A bent sheet hood stands over the upright servo motor that drives a robot carriage. Its two ends are open and need closing, with the same piece at both.

Datum: middle of the hood's open end, on the deck; y across, z up.

- Hood section: 371 wide and 310 high outside, 1.9 mm sheet, upper corners rounded to 3.9 mm outside.
- The motor is 110 mm square, centred on y = −23, from z = 104 to 282, and 18 mm behind the closing piece. It must lose its heat.
- A 12 mm motor cable enters low, near y = 116, z = 50.
- Hood and ends are lifted off together, with the cable still plugged in.
- Fingers must not reach the motor through the air openings.
- Weld spatter outside; hands on the edges.
- 120 a year.

The two awkward needs are air for the motor and a cable that stays plugged in when the hood is lifted.

For the cable I leave a mouth that is open at the bottom, 16 mm wide, from y = 145 to 161 and up to z = 60. The hood then lifts straight off over it. The mouth's upper corners have a 6 mm radius.

For the air there are five slots, 120 × 6 mm, between z = 205 and 275. They lie in front of the motor's upper end, where warm air gathers, and open about 36 cm². Five more of the same size, between z = 25 and 95, let as much cool air in below the motor. A finger doesn't pass 6 mm.

The mouth is so narrow, and so far out, because of hands. One 115 mm wide and 110 mm high, from y = 50 to 165, would let the cool air in without lower slots, but also a whole hand, and the motor would start 18 mm beside it and 18 mm behind it. From the narrow mouth the motor is √(113² + 44² + 18²) = 122 mm away, where ISO 13857 asks for 120.

The cable has to move for this. With the same mouth round y = 116, the motor would be only √(76² + 44² + 18²) = 90 mm away. I therefore ask the cable's designer to lead it in at y = 153, 37 mm farther out, and to put a braided sleeve on it there, since the sheet's edge is only 2 mm away on each side.

The piece is flat 1.9 mm mild steel, like the hood, so the two weld without one burning through first. Its outline follows the hood's outside, 371 mm wide and up to z = 310, with 4 mm upper corners. It stops 1 mm above the deck, so that the hood's own feet carry it. Laser cutting makes all of this in one pass, and tumbling then breaks the edges.

CAD program (FreeCAD, mm):

```python
"""Drive side. With a mouth for the motor's cable and slots for its air.

Drawn lying flat: x is the brief's y, y is the brief's z, and the sheet's thickness rises along z.
"""

import FreeCAD as App
import Part
from FreeCAD import Vector

SHEET = 1.9
DRIVE_COVER = dict(near=-260, far=111, h=310)


def pad(x0, y0, x1, y1, radius):
    """A plate between two corners, rounded at its two corners of high y."""
    plate = Part.makeBox(x1 - x0, y1 - y0, SHEET, Vector(x0, y0, 0))
    corners = [e for e in plate.Edges
               if abs(e.CenterOfMass.y - y1) < 1e-4 and abs(e.CenterOfMass.z - SHEET / 2) < 1e-4]
    return plate.makeFillet(radius, corners)


def slot(x, y, length, width):
    """A round-ended slot along x, centred on (x, y)."""
    r = width / 2
    a, b = x - length / 2 + r, x + length / 2 - r
    edges = [
        Part.LineSegment(Vector(a, y - r, 0), Vector(b, y - r, 0)).toShape(),
        Part.Arc(Vector(b, y - r, 0), Vector(b + r, y, 0), Vector(b, y + r, 0)).toShape(),
        Part.LineSegment(Vector(b, y + r, 0), Vector(a, y + r, 0)).toShape(),
        Part.Arc(Vector(a, y + r, 0), Vector(a - r, y, 0), Vector(a, y - r, 0)).toShape(),
    ]
    return Part.Face(Part.Wire(edges)).extrude(Vector(0, 0, SHEET))


DRIVE_BOX_LENGTH = DRIVE_COVER["far"] - DRIVE_COVER["near"]

half, h = DRIVE_BOX_LENGTH / 2, DRIVE_COVER["h"]
side = pad(-half, 1, half, h, 4)
mouth = pad(145, 0, 161, 60, 6)
slots = []
for y in (h - 70, 60):  # warm air leaves above, cool air enters below
    for k in range(-2, 3):
        slots.append(slot(-20, y + 16 * k, 120, 6))

result = side.cut([mouth] + slots)
Part.show(result)
```
